The fixed half of a contactor's magnet carries 0.375 mWb at 120 V, 60 Hz, and pulls in an armature over 8.5 mm. The armature's three legs are 24 deep; the middle one is 14 wide, the outer ones 7, and they span 50. Take the plane where the poles meet as datum. The core stands in a pocket of 24.3 x 50.3 on a soft pad whose top is 20.5 below. A coil former with a bore of 24.3 x 14.3 and flanges 33.5 wide rests on it 12.5 below. Two closed copper rings, 24.3 x 4 inside and 1.2 thick, have to be fixed round parts of the outer poles so that the pull never falls to zero. The magnet must let go when the current stops. Build 40,000 a year.

Alternating flux would heat a solid block, so the core is a stack of 0.5 mm silicon steel sheets, stamped and pressed together, with 0.15 left on the poles for grinding.

Its legs match the armature's. The 24 x 14 middle leg carries 0.375 mWb / 336 mm² = 1.1 T. The yoke is 8 thick and takes half the flux at 1.0 T. Windows of 11 clear the former's flanges by 1.25.

The middle leg ends 0.2 below the outer ones. The outer poles are then the stop, and the gap that stays open keeps leftover magnetism from holding the armature.

A slot 1.5 wide and 2.5 deep in each outer pole takes one side of a ring, which encloses the outer 3.8 of the pole. A notch 0.4 deep in the end face lets the ring be staked, so it can't work loose.

CAD program (FreeCAD, mm):

```python
"""Core. The plane where the poles meet, the brief's datum, is z = 25; z points to the armature."""

import FreeCAD as App
import Part
from FreeCAD import Vector

PLAY, SLIP = 0.3, 0.2
SPLIT_Z = 36.5
STACK, CORE_L, TONGUE, WINDOW = 24, 50, 14, 11
CORE_Z = 4.5
COIL_Z = 12.5
FACE_Z = 25
AIR_GAP = 0.2
RING_T, RING_TOOTH, RING_SINK, RING_STAKE = 1.2, 3.8, 2.5, (6, 0.5)
RING_Y = (CORE_L - RING_TOOTH) / 2
O = [(0, 0)]


def both_ends(xs, y):
    return [(x, s * y) for x in xs for s in (-1, 1)]


def pad(spots, size, start, end):
    """Makes a box centred on each spot, from start to end."""
    length, width = size
    return [
        Part.makeBox(length, width, end - start, Vector(x - length / 2, y - width / 2, start))
        for x, y in spots
    ]


stock = 0

core = pad(O, (STACK, CORE_L), CORE_Z, FACE_Z + stock)[0]
cuts = pad(both_ends([0], (TONGUE + WINDOW) / 2), (STACK, WINDOW), COIL_Z, SPLIT_Z)
cuts += pad(O, (STACK, TONGUE), FACE_Z - AIR_GAP, SPLIT_Z)  # the gap keeps the magnet from sticking
cuts += pad(both_ends([0], RING_Y - (RING_TOOTH + RING_T + PLAY) / 2), (STACK, RING_T + PLAY), FACE_Z - RING_SINK, SPLIT_Z)
cuts += pad(both_ends([0], CORE_L / 2), (STACK, 2 * RING_STAKE[1] - SLIP), FACE_Z - RING_SINK, FACE_Z - RING_SINK + RING_T)
for tool in cuts:
    core = core.cut(tool)

result = core.removeSplitter()
Part.show(result)
```
